Two needed per aircraft, 200 a year.

- Purpose: ties a level brace to a drone's landing leg, so that the feet cannot spread.
- Datum: the point where the two tubes' axes cross.
- Leg: aluminium tube, 14 mm outside, leaning 27° outward from plumb. It runs straight through, and has no hole or shoulder here.
- Brace: aluminium tube, 8 mm outside, horizontal. Seen from above it runs inward at 45° to the leg's outward direction, on the left of someone looking outward. Its end stops 12 mm from the datum.
- Height on the leg is set at assembly, and must then hold.
- Load: up to 150 N along the brace in a hard landing.
- Outdoors; struck by grass and stones.

The height is only found once both tubes are in place, so the leg gets a slit collar and the brace a plain glued socket. The compound angle between them makes this a sintered PA12 piece. It is built with the collar upright, so the hoop tension stays within the layers.

The collar is 39 mm long and 19 mm across on a 14.2 mm bore, which leaves 2.4 mm of wall. A 1.5 mm slit faces outward, away from the brace. An M3 pinch bolt closes it through an ear with two flat seats.

The brace socket is 8.3 mm in bore and 16 mm deep. Its glued area is about π × 8 × 16 = 400 mm², so 150 N gives 0.4 MPa. A 3 mm web runs from the socket up to the collar and stiffens the corner between them. Lead-in chamfers at both bores help the tubes start.

CAD program (FreeCAD, mm):

```python
"""Left clamp. The origin is the datum; z runs up along the leg, 27 degrees from plumb, and x points outward, square to the leg."""

import math
import FreeCAD as App
import Part
from FreeCAD import Vector


def sin(degrees):
    return math.sin(math.radians(degrees))


def cos(degrees):
    return math.cos(math.radians(degrees))


M3_CLEAR = 3.4
GLUE_GAP = 0.3  # on a printed socket's diameter
LEG_D = 14
LEG_SPLAY = 27
BRACE_D = 8
BRACE_STOP = 12
CLAMP_D, CLAMP_UP, CLAMP_DOWN, CLAMP_SLIT, CLAMP_EAR = 19, 22, 17, 1.5, 10
BRACE_SOCKET_D, BRACE_SOCKET_L, WEB = 12.5, 28, 3
PINCH_AT = (10.5, -11)  # the pinch bolt: out from the leg, and along it
Y = Vector(0, 1, 0)
Z = Vector(0, 0, 1)


def peg(start, way, d, length):
    """A round boss, or a hole, from start."""
    return Part.makeCylinder(d / 2, length, start, way)


def socket(piece, mouth, way, d, depth, lead_in=0.5):
    """A hole with a lead-in chamfer."""
    piece = piece.cut(peg(mouth, way, d, depth))
    return piece.cut(Part.makeCone(d / 2 + lead_in, d / 2, lead_in, mouth, way))


out, along = PINCH_AT
foot = Vector(0, 0, -CLAMP_DOWN)
piece = peg(foot, Z, CLAMP_D, CLAMP_UP + CLAMP_DOWN)
piece = piece.makeChamfer(0.8, [e for e in piece.Edges if isinstance(e.Curve, Part.Circle)])

ear = Part.makeBox(out, CLAMP_EAR, 8, Vector(0, -CLAMP_EAR / 2, along - 4))
ear = ear.fuse(peg(Vector(out, -CLAMP_EAR / 2, along), Y, 8, CLAMP_EAR)).removeSplitter()
piece = piece.fuse(ear).removeSplitter()

way = App.Rotation(Y, LEG_SPLAY).multVec(Vector(-cos(45), sin(45), 0))
level = Vector(way.x, way.y, 0)
piece = piece.fuse(peg(Vector(0, 0, 0), way, BRACE_SOCKET_D, BRACE_SOCKET_L)).removeSplitter()

end = BRACE_SOCKET_L - 2
web = [(0, 0), (end * level.Length, end * way.z), (end * level.Length - 2, end * way.z + 5), (CLAMP_D / 2 - 1, CLAMP_UP - 1), (0, CLAMP_UP - 1)]
along_web = Vector(level).normalize()
across_web = along_web.cross(Z)
points = [along_web * r + Z * z - across_web * (WEB / 2) for r, z in web]
face = Part.Face(Part.makePolygon(points + points[:1]))
piece = piece.fuse(face.extrude(across_web * WEB)).removeSplitter()

piece = socket(piece, way * BRACE_SOCKET_L, way * -1, BRACE_D + GLUE_GAP, BRACE_SOCKET_L - BRACE_STOP)
piece = socket(piece, foot, Z, LEG_D + 0.2, CLAMP_UP + CLAMP_DOWN)
piece = piece.cut(Part.makeBox(CLAMP_D, CLAMP_SLIT, 3 * CLAMP_UP, Vector(0, -CLAMP_SLIT / 2, -1.5 * CLAMP_UP)))
piece = piece.cut(peg(Vector(out, -CLAMP_D, along), Y, M3_CLEAR, 2 * CLAMP_D))
for side in (-1, 1):
    piece = piece.cut(peg(Vector(out + 0.6, side * CLAMP_EAR / 2, along), Y * side, 7.6, CLAMP_D))  # spot faces

result = piece.removeSplitter()
Part.show(result)
```
